Two of these, one on each side, keep a shaking slide from dropping out of the weld arm of a strapping tool. Heights are from the arm's underside, widths from its midline.
- The arm has two M3 threads on each side, 16 mm out and 22 mm apart. Its channel is 24.2 mm wide and its outer faces are 19.8 mm out; a blade moves just beyond one of them.
- The slide's ledges reach 12 mm out, 0.2 mm above the underside. Its stem, 9 mm out, passes between the strips.
- Along the arm, the ledges run from 24.5 mm before the middle of the two threads to 15.5 mm after it.
- A weld plate moves 3.5 mm below the underside, so nothing may stand lower.
- Load: the slide's weight, about 130 g, and its shaking at 250 Hz with a 1.6 mm stroke.
- 2,000 a year.

With only 3.5 mm of height, the strip is a flat plate 3 mm thick, and its screws are countersunk. An M3 countersunk head needs less than that, so nothing stands out toward the weld plate.

It is 10.3 mm wide, from the arm's outer face to 9.5 mm from the midline. That puts 2.5 mm of it under the slide's ledge and leaves 0.5 mm to the stem. A length of 44 mm supports most of the ledge, and both holes lie symmetrically along it. The same piece, turned round, therefore fits the other side, and there is one part to cut and stock.

The material is 42CrMo4, which stands the rubbing of the ledge better than mild steel. The outline is cut flat with 1 mm corners, then the holes are drilled and countersunk. It needs no bend and no die.

The part in FreeCAD (millimetres):

```python
"""Strip. z = 0 is its lower face, 3 mm below the arm's underside; y = 0 is the line of its screws, 16 mm from the arm's midline, and +y points outward."""

import FreeCAD as App
import Part
from FreeCAD import Vector

CLEARANCE = {3: 3.4, 4: 4.5, 5: 5.5, 8: 8.4}
SUNK_HEAD = 2.24  # ISO 10642 head, times the thread
ARM_HALF = 19.8
STRIP, STRIP_SCREWS, WALL_Y = (44, 10.3, 3), (26, 48), 16

length, width, thick = STRIP

result = Part.makeBox(length, width, thick, Vector(-length / 2, ARM_HALF - WALL_Y - width, 0))
upright = [e for e in result.Edges if e.BoundBox.ZLength > thick / 2]
result = result.makeFillet(1, upright)

head_radius = SUNK_HEAD * 3 / 2
pitch = STRIP_SCREWS[1] - STRIP_SCREWS[0]
for x in (-pitch / 2, pitch / 2):
    result = result.cut(Part.makeCylinder(CLEARANCE[3] / 2, thick + 2, Vector(x, 0, -1)))
    # 90 degree countersink, open at the lower face
    result = result.cut(Part.makeCone(head_radius, 0, head_radius, Vector(x, 0, 0)))

Part.show(result)
```
